Three push keys and four lamps on an outdoor instrument need a weatherproof face that works with gloves.

It lies in a recess of the housing, 1.2 mm deep and 82 wide. The face leans 3° there, with its top forward. Measure x from the recess's middle, to the right as seen from the front, heights from the instrument's underside, and depth from the housing's face. The recess runs from height 67.8 down to 35 at its sides; the lower edge sags to 32 in the middle. Behind it the housing has round holes for the keys: 13.7 mm at x −25.3 and −7.2, height 47.8, and 16.2 mm at x 23.8, height 47.5. The switches' tops lie 5.5 mm deep, on the holes' axes.

Light pipes, 2.56 mm thick, come through level, at height 60.3, x −25.3, −7.2, 8.6 and 23.8.

A key should ask about 3 N. Rain, dust and sun, −10 to +40 °C. Quantity: 3,000 a year.

Separate buttons would need three seals. One rubber sheet covers every key's hole and flexes where a finger presses, so water has no way in at the keys.

Chloroprene stands weather and bonds well. It is pressed in a mould parted at its back, where a core hollows the keys. The sheet nearly fills the recess, with 0.15 mm all round for the adhesive.

Each key is a low dome, 12.5 or 15 mm across, that rises about 1 mm above the sheet, so a gloved finger can find it. Round it the rubber is thinned to 0.8 mm, which lets it move; the 3 N must be tried on first mouldings. The hollow fits inside the housing's hole.

A 4 mm plunger behind each dome, slightly tapered so that it leaves the mould, ends 5 mm deep. That leaves 0.5 mm before the switch, so tolerances and swelling can't hold a key down. The lamps' holes are 2.6 mm, for light pipes bonded in.

The model, in FreeCAD:

```python
"""Keypad. Rubber; each key is a thin dome over a hole in the housing, with a plunger behind it, and is meant to switch at about 3 N.
z is the height over the instrument's underside; y = 0 is the instrument's upright axis, 77.2 behind the housing's face at height 48, and the front is toward -y."""

import math
import FreeCAD as App
import Part
from FreeCAD import Vector

KEY_FLAT = 77.2
KEY_Z = 48
KEY_LEAN = 3
PAD_W, PAD_TOP, PAD_LOW, PAD_SAG, PAD_T = 82, 67.8, 35, 3, 1.2
KEYS = ((-25.3, 47.8, 12.5), (-7.2, 47.8, 12.5), (23.8, 47.5, 15))  # levelling, plummet, power: x, z, diameter
KEY_SKIN, KEY_GAP = 0.8, 0.5  # each key is a hollow diaphragm, whose plunger stands clear of its switch
LAMPS_X, LAMP_Z, LAMP_D = (-25.3, -7.2, 8.6, 23.8), 60.3, 2.6
KEY_BOARD_DEPTH = 7
SWITCH_H = 1.5
X, Y, Z = Vector(1, 0, 0), Vector(0, 1, 0), Vector(0, 0, 1)


def tan(degrees):
    return math.tan(math.radians(degrees))


def outline(points):
    """A flat face through (u, v) or (u, v, corner radius)."""
    at, marks = [Vector(p[0], p[1], 0) for p in points], []
    for k, p in enumerate(points):
        if len(p) < 3:
            marks.append([at[k]])
            continue
        a, b = (at[k - 1] - at[k]).normalize(), (at[(k + 1) % len(at)] - at[k]).normalize()
        half = a.getAngle(b) / 2
        marks.append([at[k] + a * (p[2] / math.tan(half)), at[k] + (a + b).normalize() * (p[2] / math.sin(half) - p[2]), at[k] + b * (p[2] / math.tan(half))])
    edges = []
    for here, there in zip(marks, marks[1:] + marks[:1]):
        if len(here) == 3:
            edges.append(Part.Arc(*here).toShape())
        edges.append(Part.LineSegment(here[-1], there[0]).toShape())
    return Part.Face(Part.Wire(edges))


def both_sides(half):
    """An outline from its right half."""
    return [*half, *[(-p[0], *p[1:]) for p in half[::-1] if abs(p[0]) > 1e-9]]


def inset(points, by):
    """An anticlockwise convex outline with rounded corners, moved inward."""
    out = []
    for k, p in enumerate(points):
        a, b, c = (Vector(q[0], q[1], 0) for q in (points[k - 1], p, points[(k + 1) % len(points)]))
        m, n = Z.cross((b - a).normalize()), Z.cross((c - b).normalize())
        q = b + (m + n) * (by / (1 + m.dot(n)))
        out.append((q.x, q.y, p[2] - by))
    return out


def spun(profile, at):
    """A half section (r, z), revolved."""
    face = outline(profile).rotated(Vector(0, 0, 0), X, 90)
    return face.revolve(Vector(0, 0, 0), Z, 360).translated(at)


# The keypad is built flat, with z out of its face, and then stood on this plane.
KEY_PLANE = App.Placement(Vector(0, -KEY_FLAT, KEY_Z), App.Rotation(X, 90 + KEY_LEAN))


def pad_face(by):
    """The keypad's outline, with its sagging lower edge."""
    half = [(0, PAD_LOW - PAD_SAG - 1.4 - KEY_Z, 250), (PAD_W / 2, PAD_LOW - KEY_Z, 4), (PAD_W / 2, PAD_TOP - KEY_Z, 4)]
    return outline(inset(both_sides(half), by))


def key_hollow(x, z, d):
    """The room behind a key's dome."""
    rim = -0.1 - KEY_SKIN
    return spun([(0, -2), (d / 2 + 0.6, -2), (d / 2 + 0.4, rim), (d / 2 - 0.5, rim), (d / 2 - 1.4, -0.15), (0, 0)], Vector(x, z - KEY_Z, 0))


pad = pad_face(0.15).translated(Vector(0, 0, -PAD_T)).extrude(Vector(0, 0, PAD_T - 0.1))
plunger_l = 0.2 + KEY_BOARD_DEPTH - SWITCH_H - KEY_GAP
for x, z, d in KEYS:
    dome = spun([(0, 0), (d / 2, 0), (d / 2 - 0.8, 1, 1.5), (0, 1.2)], Vector(x, z - KEY_Z, -0.3))
    plunger = Part.makeCone(2, 2 - plunger_l * tan(2), plunger_l, Vector(x, z - KEY_Z, 0.2), Vector(0, 0, -1))
    pad = pad.fuse(dome).cut(key_hollow(x, z, d)).fuse(plunger).removeSplitter()

pad = pad.transformed(KEY_PLANE.toMatrix())
pad = pad.cut([Part.makeCylinder(LAMP_D / 2, 10, Vector(x, -82, LAMP_Z), Y) for x in LAMPS_X])

result = pad
Part.show(result)
```
